The currents that turn a small vacuum pump flow in this cage, which fills the laminated rotor core of its induction motor and delivers 0.41 N·m at 2,800 rpm in a two-pole, 50 Hz field. The core is 62 mm long and 41.4 mm across, with 22 closed slots between 12.2 and 20 mm radius, 18 mm² each and twisted by 22.5° from end to end; beyond its faces 23 mm are free at the pump end and 13 mm at the fan end, round a shaft of up to 16 mm, and the finished rotor must slide through a 42 mm stator bore. It runs all day in rooms of up to 40 °C, we make 3,000 a year, and the shop's die-casting machine runs A380 only.

Bars and rings have to conduct as one piece, so the whole cage is die cast through the core, with no joints. A380 conducts less well than pure aluminium, and generous sections have to make up for it.

The core fixes the bars; the end rings are free. With 22 bars and two poles a ring carries 1 / (2 sin(180°/22)) = 3.5 times the current of a bar. Each ring is 8 mm long and has a section of 90 mm², five times that of a bar, so it is loaded less than the bars are.

At the core the ring reaches 20.3 mm radius. That covers the slots by 0.3 mm and stays 0.4 mm inside the core's rim, clear of the stator. Its 17 mm bore clears the shaft by 0.5 mm. Both sides taper toward the free end, so that the ring leaves the die. The rotor is balanced after casting.

CAD program (CadQuery, mm):

```python
"""Cage."""

import math
import cadquery as cq

CORE_L = 62
SLOTS = 16
BARS, BAR_ENDS = 22, [(13, 1.6), (18.4, 3.2)]  # place and width of both round ends of a bar
RING_BORE, RING_T, SKEW = 17, 8, 360 / SLOTS


def rotor_bars():  # skewed by one stator slot
    (inner, narrow), (outer, wide) = BAR_ENDS
    lean = math.asin((wide - narrow) / 2 / (outer - inner))
    s, c = math.sin(lean) / 2, math.cos(lean) / 2
    skewed = (
        cq.Workplane("XY")
        .moveTo(outer - wide * s, -wide * c)
        .threePointArc((outer + wide / 2, 0), (outer - wide * s, wide * c))
        .lineTo(inner - narrow * s, narrow * c)
        .threePointArc((inner - narrow / 2, 0), (inner - narrow * s, -narrow * c))
        .close()
        .twistExtrude(CORE_L, SKEW)
        .val()
    )
    return cq.Workplane("XY").polarArray(0, 0, 360, BARS).eachpoint(lambda loc: skewed.moved(loc))


def end_rings():
    ring = (
        cq.Workplane("XZ")
        .polyline([(RING_BORE / 2, 0), (RING_BORE / 2 + 0.6, -RING_T), (20, -RING_T), (20.3, 0)])
        .close()
        .revolve(360, (0, 0, 0), (0, 1, 0))
        .faces("<Z")
        .edges()
        .fillet(1)
    )
    return ring.union(ring.mirror("XY", (0, 0, CORE_L / 2)))


result = end_rings().union(rotor_bars())
```
